At the undriven end of a linear module, this piece supports the screw's tail and carries the end stops. Taking the rail's end face, its seating face and its centre plane as datums, a 19 mm bearing, 6 mm wide, sits 23 mm high and 1.5 to 7.5 mm out from the end face; it must be free to slide, the screw's tail reaches 9.7 mm out, and the nut inside the slider decides the screw's exact line at assembly. M3 threads in the rail lie 26 mm each side at 4.5 and 17.5 mm height, two rubber stops with barbed stems, 3.5 mm long, 4.2 mm thick and 4.5 mm over the barb, sit 15 mm each side at 20 mm and together take 341 N, a grease nipple 6 mm across, whose tip comes 1.5 mm out from the end face when the slider meets the stops, must be reached 14.5 mm to the right (seen from outside) at 27 mm height, a cover may be screwed on top later, and 3,000 a year must stay within the rail's 60 mm width and clear of the machine plate.

Flat 6061-T6 bar, milled and anodised, suits this piece: it is a plain outline with accurate holes, and the bearing load is light.

The plate is 10 mm thick, so the screw's tail ends 0.3 mm inside its outer face. The 19 mm bore runs straight through, which lets the bearing slide and is simple to bore to H7. The rail screws pass through 3.6 mm holes, giving 0.3 mm of float each way, so the nut can centre the bearing before they are tightened.

Notches 4 mm deep sink the screw heads and leave 6 mm of plate under them. A 7 mm hole lets a grease gun in to the nipple, with 2 mm of metal left beside the bearing bore. With the slider at the stops the nipple's tip is still 8.5 mm inside the outer face, so the gun needs a push-on nozzle that is at most 6 mm thick over its first 13 mm: 8.5 mm to reach the tip and 4.5 mm to go over the nipple's head. The stops press into blind 3.8 mm holes. The lower edge is 0.5 mm above the seating face, so the rail alone sits on the machine. Two M3 threads on top await the cover.

The part in build123d (millimetres):

```python
"""End plate."""

from functools import cache
from math import radians, tan
from build123d import *

PITCH = {2.5: 0.45, 3: 0.5, 4: 0.7, 5: 0.8}
TAP_DRILL = {2.5: 2.05, 3: 2.5, 4: 3.3, 5: 4.2}
EDGE = 0.4
RELIEF = 0.5
END_SCREW_Y, END_SCREW_Z = 26, (4.5, 17.5)
FLOAT_D = 3.6  # the plate floats on its screws, so that the nut can centre the bearing before they are tightened
AXIS_H = 23  # the screw's axis, above the rail's seating face
NIPPLE_AT = (14.5, 27)
PLATE_T, PLATE_W, PLATE_H, PLATE_R, PLATE_TOP_R = 10, 58, 42.5, 1, 2
NOTCH_W, NOTCH_H = 8, 4
NIPPLE_HOLE_D = 7
COVER_SCREW_Y, COVER_THREAD = 23.5, 4.5  # M3 for the optional cover
SUPPORT = (6, 19, 6)
STEM_L = 3.5
STEM_HOLE_D = 3.8
BUMPER_Y = 15
BUMPER_Z = 20
SIDES = (1, -1)
END_SCREWS = [(side * END_SCREW_Y, z) for z in END_SCREW_Z for side in SIDES]
BUMPERS = [(side * BUMPER_Y, BUMPER_Z) for side in SIDES]


def facing(point, way):
    """A place on a face; its z axis is the face's outward normal."""
    return Location(Plane(origin=point, z_dir=way))


def on_end(x, way, points):
    """Places (y, z) on a face across the rail that looks along +x or -x."""
    return [facing((x, y, z), (way, 0, 0)) for y, z in points]


def drill_depth(size, thread):
    """A tap hole runs two pitches past its thread."""
    return thread + 2 * PITCH[size]


@cache
def blind_hole(d, depth, thread_d=0, thread=0):
    """The room of a drilled hole below z = 0, with its point and its thread."""
    mouth = [(thread_d / 2, 0), (thread_d / 2, -thread), (d / 2, -thread)] if thread else [(d / 2, 0)]
    with BuildPart() as hole:
        with BuildSketch(Plane.XZ):
            Polygon((0, 0), *mouth, (d / 2, -depth), (0, -depth - d / 2 * tan(radians(20))), align=None)
        revolve(axis=Axis.Z)
    return hole.part


def tapped(size, thread):
    return blind_hole(TAP_DRILL[size], drill_depth(size, thread), size, thread)


with BuildPart() as plate:
    with BuildSketch(Plane.YZ) as outline:
        with Locations((0, RELIEF)):
            Rectangle(PLATE_W, PLATE_H - RELIEF, align=(Align.CENTER, Align.MIN))
        fillet(outline.vertices().group_by(Axis.Y)[0], PLATE_R)
        fillet(outline.vertices().group_by(Axis.Y)[-1], PLATE_TOP_R)
        with Locations((0, AXIS_H)):
            Circle(SUPPORT[1] / 2, mode=Mode.SUBTRACT)
    extrude(amount=-PLATE_T)
    chamfer(plate.edges().group_by(Axis.X)[0] + plate.edges().group_by(Axis.X)[-1], EDGE)
    # Notches for the screw heads, open to the flanks; the lower ones open to the underside too
    with BuildSketch(Plane.YZ.offset(-PLATE_T)):
        for side in SIDES:
            with Locations((side * (END_SCREW_Y + NOTCH_W / 2), END_SCREW_Z[1])):
                SlotCenterToCenter(NOTCH_W, NOTCH_W)
            with Locations((side * (END_SCREW_Y + NOTCH_W / 2), END_SCREW_Z[0] - NOTCH_W / 2)):
                RectangleRounded(2 * NOTCH_W, 2 * NOTCH_W, NOTCH_W / 2)
    extrude(amount=NOTCH_H, mode=Mode.SUBTRACT)
    with Locations(*on_end(0, 1, END_SCREWS)):
        Hole(FLOAT_D / 2)
    with Locations(*on_end(0, 1, [(-NIPPLE_AT[0], NIPPLE_AT[1])])):
        Hole(NIPPLE_HOLE_D / 2)
    with Locations(*on_end(0, 1, BUMPERS)):
        add(blind_hole(STEM_HOLE_D, STEM_L + 1), mode=Mode.SUBTRACT)
    with Locations(*[(-PLATE_T / 2, side * COVER_SCREW_Y, PLATE_H) for side in SIDES]):
        add(tapped(3, COVER_THREAD), mode=Mode.SUBTRACT)

result = plate.part
```
